The hard cap on an index fingertip has to hold things against a similar cap on the thumb. This part gives it grip.

- It sits on a convex land on the cap: a cylinder of 8.5 mm radius about the finger's length, 7.4 mm wide along the finger and 56° round it. It must not hang over the land's edges.
- Pinch force: 8 to 10 N on its face.
- Load: half of a 0.5 kg object, 2.5 N along the face in any direction. Friction of at least 0.31 is needed, on dry household things.
- It has to touch the object before the hard cap does.
- Indoor use, wiped clean after sessions.
- Ten a year.

Rubber gives more than the friction of 0.31 that the load needs, and it yields a little round an edge. I cut the pad by laser from 1 mm sheet and curve it onto its land with glue. A moulded pad would need a tool for ten pieces a year.

It is 7 mm wide and covers 52° of the 8.5 mm radius, 7.7 mm along the glued face. That leaves 0.2 mm of land at each end and 2° at each side, so the rubber is backed everywhere and no lip can be peeled up.

The glued area is 7 × 7.7 = 54 mm². The pinch presses it with 10 / 54 = 0.19 MPa, and the object's weight shears the glue with only 2.5 / 54 = 0.05 MPa. The full 1 mm stands proud of the land, so the rubber meets the object first.

CAD program (FreeCAD, mm):

```python
"""Grip pad."""

import math

import FreeCAD as App
import Part
from FreeCAD import Vector

GRIP_T = 1
INDEX_GRIP = (8.5, 7, 224, 52)


def curved_pad(radius, thickness, ends, angles):
    """Soft sheet laid round the x axis; its angles count from y toward z."""
    def point(r, angle):
        a = math.radians(angle)
        return Vector(ends[0], r * math.cos(a), r * math.sin(a))

    middle = (angles[0] + angles[1]) / 2
    outer, inner = ([point(r, a) for a in (angles[0], middle, angles[1])] for r in (radius + thickness, radius))
    profile = Part.Wire([
        Part.Arc(*outer).toShape(),
        Part.makeLine(outer[2], inner[2]),
        Part.Arc(*reversed(inner)).toShape(),
        Part.makeLine(inner[0], outer[0]),
    ])
    return Part.Face(profile).extrude(Vector(ends[1] - ends[0], 0, 0))


radius, width, _, arc = INDEX_GRIP
thickness = GRIP_T
rim = 0

result = curved_pad(radius, thickness, (-width / 2 - rim, width / 2 + rim), (90 - arc / 2 - 10 * rim, 90 + arc / 2 + 10 * rim))
Part.show(result)
```
